The user turns this part on a mower's flank to set the cutting height; a cam deep inside does the lifting. Datum: the cam's axis, with y measured outward from the mower's middle, in mm.
- The cam's shaft ends in a journal, 9.6 across with two flats 7 apart, from y = 125.5 to 137. It has a hole for a 3.5 mm screw in its end.
- A spring, 14.5 outside with 1.4 wire, pushes outward with 35 N against this part at y = 125.5.
- The body has a round opening, 37 across at its mouth at y = 184, narrowing by 1° a side inward. It serves as the outer bearing.
- Nothing may stand out beyond y = 210.
- Turns 270° between stops; a user may force it with 1 N·m. Wet or gloved fingers.
- Fitted from outside, once the body is on. Rain, sun, mud. Quantity: 20,000 a year.

Between the flank and the cam lie nearly 50 mm, so grip and extension are moulded as one piece: a 36 mm knob with a long sleeve. PA6 is tough enough for the flats. At 1 N·m each flat is pressed with 1,000 / 4.4 = 228 N on half its width, 3.3 × 11.5 mm, or 6 MPa on average.

The sleeve is 15 mm across at its inner end, so its face covers the 14.5 mm spring. A well runs down its middle to a 3 mm wall at y = 137. The screw goes in there from outside and holds the knob against the spring.

The grip reaches from y = 176 to 194, so 8 mm run inside the body's opening and 10 mm stand out for the fingers. Its first 3 mm stay fully round as a bearing surface. Beyond that, twelve grooves, about 1.3 mm deep, give wet fingers a hold. The space between grip and sleeve is hollow, to keep the walls thin.

The part in build123d (millimetres):

```python
"""Height knob. Along +Z, which is the mower's y; a long sleeve reaches in to the cam."""

from math import radians, tan
from build123d import *

WALL = 3.0  # of the large mouldings
THIN = 2.4  # of the small ones
DRAFT = 1.0
UP = (0, 0, 1)
CLEAR = {2.9: 3.2, 3.5: 3.9, 4.2: 4.6}
KNOB_D = 36
JOURNAL_D, JOURNAL_Y, CAM_END_Y, CAM_FLATS = 10, 125.5, 137, 7
KNOB_Y = (176, 194)


def slope(angle=DRAFT):
    return tan(radians(angle))


def peg(at, d, length, way=UP, draft=0.5):
    """A round boss or core pin, d across at its foot and narrowing along its way."""
    plane = Plane(at, z_dir=way)
    return Solid.make_cone(d / 2, d / 2 - length * slope(draft), length, plane) if draft else Solid.make_cylinder(d / 2, length, plane)


def polygon(points, r=0):
    """A face in XY; r rounds all corners, a third number only that one."""
    with BuildSketch() as sketch:
        area = sum(a[0] * b[1] - a[1] * b[0] for a, b in zip(points, [*points[1:], points[0]]))
        Polygon(*[p[:2] for p in (points if area > 0 else points[::-1])], align=None)
        for p in points:
            if radius := p[2] if len(p) > 2 else r:
                fillet(sketch.vertices().sort_by_distance((*p[:2], 0))[0], radius)
    return sketch.face()


def prism(face, z0, z1, draft=DRAFT, plane=Plane.XY):
    """The face at height z0 over the plane, narrowing toward z1."""
    face = face.moved(Pos(0, 0, z0))
    if face.normal_at().Z * (z1 - z0) < 0:
        face = -face
    solid = Solid.extrude_taper(face, (0, 0, z1 - z0), draft) if draft else Solid.extrude(face, (0, 0, z1 - z0))
    return solid.moved(plane.location)


def post(at, d, length, way=UP, draft=0.5):
    """A boss that is d across at its free end, and widens along its way to the wall."""
    return peg(at, d, length, way, -draft)


def flatted(d, flats):
    """A round with two flats, which face X."""
    with BuildSketch() as sketch:
        Circle(d / 2)
        Rectangle(flats, 2 * d, mode=Mode.INTERSECT)
    return sketch.face()


def spun(shape, angles):
    return [shape.rotate(Axis.Z, angle) for angle in angles]


def turned(profile, r=0, angle=360):
    """A profile (radius, z) revolved about Z."""
    return Solid.revolve(polygon(profile, r).moved(Plane.XZ.location), angle, Axis.Z)


inner, outer = KNOB_Y
with BuildPart() as knob:
    add(turned([(0, JOURNAL_Y), (7.5, JOURNAL_Y), (8.1, outer - THIN), (KNOB_D / 2 - 3.5, outer - THIN), (KNOB_D / 2 - 3.3, inner), (KNOB_D / 2, inner), (KNOB_D / 2 - 0.6, outer, 2), (0, outer)]))
    add(spun(post((KNOB_D / 2 + 2.6, 0, inner + 3), 8, outer - inner, UP, 1.5), range(0, 360, 30)), mode=Mode.SUBTRACT)
    add([prism(flatted(JOURNAL_D - 0.1, CAM_FLATS + 0.25), JOURNAL_Y, CAM_END_Y, 0.5), post((0, 0, CAM_END_Y + WALL), 8.6, outer - CAM_END_Y), peg((0, 0, CAM_END_Y - 1), CLEAR[3.5], 5, UP, 0)], mode=Mode.SUBTRACT)

result = knob.part
```
